This needle carries a rubber tip that shuts the petrol inlet of a carburetor's regulator. It slides in a 3.2 mm bore whose flat floor holds the inlet, a 1.2 mm hole. Petrol must flow past the needle along the bore. A lever 0.4 mm thick, with a fork slot 1.1 mm wide, has its underside 7.2 mm above the floor when shut. It presses the needle down with 0.13 N. To open the inlet its fork rises by 0.6 mm, and must then pull the needle up if it sticks. The tip fills the last 1.0 mm above the floor and is moulded on, with a stem 1.3 mm across and 1.5 mm long anchored in the needle. Petrol may contain 10 % ethanol. Make 100,000 a year.

Guidance and flow compete for the same 3.2 mm bore. A square section solves it: four flats 2.4 mm apart leave about 2.4 mm² for petrol, twice the area of the 1.2 mm inlet, while the corners, turned to 3.1 mm, guide the needle.

Brass C360 suits petrol and cuts freely. Square bar brings the flats with it, so turning alone shapes the piece.

The upper shoulder takes the lever's push. Above it a 0.9 mm neck passes through the 1.1 mm fork, and a 1.8 mm head lets the fork pull the needle up. The neck is 0.8 mm long for a 0.4 mm lever, which leaves room for the lever to tilt.

The lower end narrows to 2.3 mm, and a blind hole 1.3 mm across and 1.5 mm deep takes the rubber's stem. The hole is smooth, and rubber shrinks as it cools, so the hole alone would not hold the tip when the fork pulls up a stuck needle. Before moulding, the hole and the end face around it are therefore degreased and coated with a bonding agent that suits brass, the tip's rubber and petrol with ethanol. The rubber bonds to this coat as it cures. The guiding corners stay uncoated, as they have only 0.05 mm of play a side in the bore.

CAD program (FreeCAD, mm):

```python
"""Inlet needle. z = 0 is the shoulder that the lever presses on; fuel passes along the four flats."""

import FreeCAD as App
import Part
from FreeCAD import Vector

SQUEEZE = 0.04
METER_GASKET_T = 0.8
METER_GAP = METER_GASKET_T - 2 * SQUEEZE
DISC_T = 0.5
BUTTON_H = 2
LEVER_T = 0.4
LEVER_PLAY = 0.3  # gap between the lever and the button of the regulator's diaphragm, which pushes the lever to open the inlet; the lever is bent to a gauge, within 0.1, before the diaphragm goes on
LEVER_TOP = METER_GAP - DISC_T - BUTTON_H - LEVER_PLAY
LEVER_UNDER = LEVER_TOP - LEVER_T
NEEDLE_BORE = 3.2
NEEDLE_FLATS = 2.4
SEAT_DEPTH = 9.7

NECK_D = 0.9
NECK_L = 0.8
NEEDLE_L = SEAT_DEPTH + LEVER_UNDER
TIP_TO_SEAT = 1
TIP_STEM_D = 1.3
TIP_STEM_L = 1.5
TIP_ROOT = TIP_TO_SEAT - NEEDLE_L
# The stem's hole and the end face around it are coated with a bonding agent before the tip is moulded on
TIP_STEM = [(TIP_STEM_D / 2, 0), (TIP_STEM_D / 2, TIP_STEM_L), (0, TIP_STEM_L + 0.3 * TIP_STEM_D)]
INLET_NEEDLE = [(1.15, TIP_ROOT), (NEEDLE_BORE / 2 - 0.05, TIP_ROOT + 0.5), (NEEDLE_BORE / 2 - 0.05, -0.9), (0.8, 0),
                (NECK_D / 2, 0), (NECK_D / 2, NECK_L), (0.9, NECK_L), (0.9, NECK_L + 0.3)]

profile = [*[(r, TIP_ROOT + z) for r, z in TIP_STEM[::-1]], *INLET_NEEDLE, (0, INLET_NEEDLE[-1][1])]
points = [Vector(r, 0, z) for r, z in profile]
needle = Part.Face(Part.makePolygon(points + points[:1])).revolve(Vector(0, 0, 0), Vector(0, 0, 1), 360)
flats = Part.makeBox(NEEDLE_FLATS, NEEDLE_FLATS, 30, Vector(-NEEDLE_FLATS / 2, -NEEDLE_FLATS / 2, -15))
needle = needle.common(flats)

result = needle
Part.show(result)
```
